Under each end of a fan rocker, one of these passes the finger's push to a rubber switch dome and leads lamp light up to the rocker's symbol. Origin: the guide's axis, with z from the housing's face, positive to the front.

The housing's guide is a bore 14.8 × 7.8 mm at its rear end, z -20, where its wall is 1 mm thick. It narrows by 0.5° a side up to z 0. The rocker's ribs press at x 3.2, on both long sides, at z 2.2 when at rest. The dome is centred at x 3.2, 7 mm across, with its free top at z -21.2. It must stay pressed by 0.3 mm at rest, and its force has to reach the rocker to keep it from rattling. The lamp is at x -4.0 on a board at z -26.

Travel is 1.7 mm and the peak force about 3.5 N. Light must not leak sideways. Two go in each panel, so 600,000 a year.

Sliding in a PC-ABS guide and reflecting light point to one material: a light-tight white acetal, injection moulded.

The body is a tube of 14.2 × 7.2 mm at the top with 0.9 mm walls. It tapers like the guide and keeps 0.2 mm of play. The upper 11 mm is one open room, so light spreads under the whole symbol.

Below that the tube divides. A stem at x 3.2 has a 1.5 mm floor that presses the dome, directly under the ribs, so the push does not tilt the slider. The stem is cored to keep its walls even. Beside it a passage about 5 mm wide stays open down to the lamp.

The foot is 1.2 mm thick and wider than the bore, so the slider cannot come out forwards. At rest it stands 0.3 mm off the guide's end. If it touched there, the guide would take the dome's force and the rocker would be loose.

The model, in FreeCAD:

```python
"""Rocker slider."""

from math import radians, tan

import FreeCAD as App
import Part
from FreeCAD import Vector

FINE = 0.5  # degrees: on ribs and guides
PLAY = 0.2
PIVOT_Z = 2.2
ROCKER_WELL = (14.2, 7.2)
WELL_T = 0.9
STEM = 7.8
GUIDE_T = 1
GUIDE_END = -20
FOOT = -21.5
CATCH = 11
PRELOAD = 0.3


def lean(height, angle=FINE):
    return height * tan(radians(angle))


ROCKER_DOME_X = (ROCKER_WELL[0] - STEM) / 2


def guide_end(well, top, wall=0):
    """The size of a guide's bore, or of its wall, at its rear end."""
    return [side + PLAY + 2 * (lean(top - GUIDE_END) + wall) for side in well]


def drafted_block(length, width, height, origin):
    """A block centred on its origin that narrows by FINE, up or, with a negative height, down."""
    x, y = length / 2, width / 2
    inset = lean(abs(height))
    block = Part.makeWedge(
        -x, 0, -y, -y + inset, -x + inset,
        x, abs(height), y, y - inset, x - inset,
    )
    # A wedge narrows along Y: turn that to Z
    block.rotate(Vector(0, 0, 0), Vector(1, 0, 0), 90 if height > 0 else -90)
    block.translate(origin)
    return block


def light_well(size, top, dome_x=0, lift=0):
    """A light well on a foot. Its stem has a floor that presses the dome; the lamp shines up beside it, into one room under the rocker."""
    catch, wall = top - CATCH, WELL_T + lean(CATCH)
    length, width = size
    rear = GUIDE_END - lift

    foot_x, foot_y = guide_end(size, top, GUIDE_T - 0.1)
    foot = Part.makeBox(
        foot_x, foot_y, rear - FOOT, Vector(-foot_x / 2, -foot_y / 2, FOOT)
    )
    # The well is widest at the foot
    spread = 2 * lean(top - rear)
    body = drafted_block(
        length + spread, width + spread, top - rear, Vector(0, 0, rear)
    )
    # The room under the rocker
    room = drafted_block(
        length - 2 * WELL_T, width - 2 * WELL_T, -CATCH, Vector(0, 0, top)
    )
    # The stem's bore, down to the floor over the dome
    bore = drafted_block(
        STEM - 2 * wall, width - 2 * wall, GUIDE_END - catch, Vector(dome_x, 0, catch)
    )
    # The lamp's shaft beside the stem, open at the foot
    left = wall - length / 2
    right = dome_x - (STEM + 0.6) / 2
    spread = 2 * lean(catch - FOOT)
    shaft = drafted_block(
        right - left + spread,
        width - 2 * wall + spread,
        catch - FOOT,
        Vector((left + right) / 2, 0, FOOT),
    )
    return foot.fuse(body).cut(room).cut(bore).cut(shaft).removeSplitter()


result = light_well(ROCKER_WELL, PIVOT_Z, ROCKER_DOME_X, PRELOAD)
Part.show(result)
```
